A drone's arm plugs into its hub by hand. This part receives the inner end and sets its depth and roll. Datum: the arm's axis at its end face, x outward, z up.

- Hub plates lie at z = ±21. Both have 4.5 mm holes for M4 x 10 screws at x = 6, y = ±22; plates are 3 mm thick.
- The arm's end is 29.9 mm in diameter for 13 mm, then a 30 mm tube begins.
- Its underside has an open keyway 4.1 wide, 3 deep and 10.5 long. The lower plate has a reamed hole for a 4 mm pin at x = 8.
- Hold an electrical connector facing the arm: body 8.2 high x 16 wide, corners 1.9, with a flange whose face lies at x = −3.
- The arm presses up or down with 1.1 kN.
- Wet, dusty fields.
- 1,200 needed yearly.

Three things must line up here: the arm's bore, its key and its connector. I mill them in one block of 6061, 16 mm long from x = −3 to 13.

The bore is 30.1 mm, so the arm slides in with 0.2 mm of play, and a 0.5 mm chamfer leads it in. It ends at a 3 mm wall. That wall stops the arm, and its window takes the connector with the flange behind it. The flange bears the pull when the arm comes out, but plugging in pushes it off the wall, so the connector is also glued in.

A 4 mm pin, pressed in from below, stands 2 mm into the keyway and runs on into the lower plate, so it also places the socket. The 0.1 mm of side play, 14 mm from the axis, allows about 0.2° of roll each way while the arm is centred. The arm can also shift 0.1 mm to either side in its bore, which brings the roll to about 0.6° each way.

Outside, a 38 mm ring leaves about 4 mm of wall. Flanges 7 mm thick and 54 mm wide lie on both plates and take the M4 threads. Over 13 mm of bore, 1.1 kN is only about 3 MPa. Fillets of 4.2 mm suit an ordinary cutter.

The part in build123d (millimetres):

```python
"""Arm socket. Here x runs from the hub's centre: the brief's datum lies at x = 130."""

from functools import cache
from build123d import *

DOWEL_PRESS = -0.02
HUB_GAP = 42
TUBE_SEAT = 30.1
ROOT_RING_D, ROOT_FLANGE, ROOT_FILLET = 38, 7, 4.2
SOCKET_X, SOCKET_L, SOCKET_W, SOCKET_WALL = 127, 16, 54, 3
SOCKET_SCREWS = [(136, 22), (136, -22)]
KEY_X = 138
KEY = (4, 10)
FERRULE_X = SOCKET_X + SOCKET_WALL
ARM_PLUG = (8.2, 16)
DOWN = (Align.CENTER, Align.CENTER, Align.MAX)


def bar(start, end, d):
    """A cylinder from point to point: a hole, a boss or a passage."""
    way = Vector(end) - Vector(start)
    return Solid.make_cylinder(d / 2, way.length, Plane(origin=start, z_dir=way))


def spool(width):
    """A ring round the arm between two flanges that lie on the plates."""
    with BuildSketch() as sketch:
        Circle(ROOT_RING_D / 2)
        with GridLocations(0, HUB_GAP - ROOT_FLANGE, 1, 2):
            Rectangle(width, ROOT_FLANGE)
        fillet([v for v in sketch.vertices() if abs(v.X) < ROOT_RING_D / 2 - 1], ROOT_FILLET)
    return sketch.sketch


def lead_in(x, way, size=0.5):
    """The chamfer at the mouth of an arm's seat."""
    return Solid.make_cone(TUBE_SEAT / 2 + size, TUBE_SEAT / 2, size, Plane((x, 0, 0), z_dir=(way, 0, 0)))


def plug_section(grow=0):
    with BuildSketch() as sketch:
        RectangleRounded(ARM_PLUG[0] + 2 * grow, ARM_PLUG[1] + 2 * grow, 1.9 + max(grow, -1))
    return sketch.sketch


def plug_window():
    return plug_section(0.05)


ALONG_ARM = Rot(0, 90, 0)


@cache
def make_arm_socket():
    mouth = SOCKET_X + SOCKET_L
    with BuildPart() as piece:
        extrude(Plane.YZ.offset(SOCKET_X) * spool(SOCKET_W), amount=SOCKET_L, dir=(1, 0, 0))
        add([bar((FERRULE_X, 0, 0), (mouth, 0, 0), TUBE_SEAT), lead_in(mouth, -1)], mode=Mode.SUBTRACT)
        extrude(Pos(SOCKET_X, 0, 0) * ALONG_ARM * plug_window(), amount=SOCKET_WALL, dir=(1, 0, 0), mode=Mode.SUBTRACT)
        with Locations(*SOCKET_SCREWS):
            Cylinder(2, HUB_GAP, mode=Mode.SUBTRACT)
        with Locations((KEY_X, 0)):
            Cylinder((KEY[0] + DOWEL_PRESS) / 2, HUB_GAP, align=DOWN, mode=Mode.SUBTRACT)
    return piece.part


result = make_arm_socket()
```
